- Covers the window in a flywheel housing through which the flywheel is watched while the engine is timed. It comes off for that job only.
- Seat: a flat pad, 100 mm along the shaft and 116 mm across, 280 mm from the shaft's axis.
- Window: 68 mm along the shaft, 64 mm across, centred in the pad. Two M6 threads lie on the cross centreline, 46 mm to each side.
- Behind it the flywheel turns at 1500 rpm. Its outermost part, the starter ring's teeth, passes the window's front edge at a radius of 254 mm and about 40 m/s.
- People walk past the running engine. Any opening in the plate must meet ISO 13857.
- No oil or pressure on either side.
- 60 a year.

This is a guard that a mechanic removes with two bolts. Flat S235 plate, 3 mm thick, is stiff enough across a 68 × 64 mm window, and laser cutting makes outline, slots and holes in one go. It is painted afterwards.

The plate measures 96 × 112 mm, so it stays 2 mm inside the pad's edge all round and overlaps the window by at least 14 mm. Its corners are rounded to 14 mm. Two 6.6 mm holes take the M6 bolts.

Five slots, each 54 mm long, lie wholly over the window. They are 6 mm wide, and for that width ISO 13857 asks for 10 mm to the moving part. The ring's teeth are 280 − 254 = 26 mm below the plate, so a fingertip cannot reach them. The bars between the slots are 7 mm wide.

The model, in CadQuery:

```python
"""Timing window plate."""

import cadquery as cq

T30 = 3.04
CLEAR = {4: 4.5, 5: 5.5, 6: 6.6, 8: 9, 10: 11, 12: 13.5, 16: 17.5, 24: 26}  # clearance holes
BOTH = (-1, 1)

TIMING_WINDOW_BOLTS = [(0, s * 46) for s in BOTH]

plate = (
    cq.Workplane("XY")
    .rect(96, 112)
    .extrude(T30)
    .edges("|Z")
    .fillet(14)
)

windows = (
    cq.Workplane("XY")
    .rarray(1, 13, 1, 5)
    .slot2D(48 + 6, 6)
    .extrude(T30)
)
plate = plate.cut(windows)

bolt_holes = (
    cq.Workplane("XY")
    .pushPoints(TIMING_WINDOW_BOLTS)
    .circle(CLEAR[6] / 2)
    .extrude(T30)
)
plate = plate.cut(bolt_holes)

result = plate
```
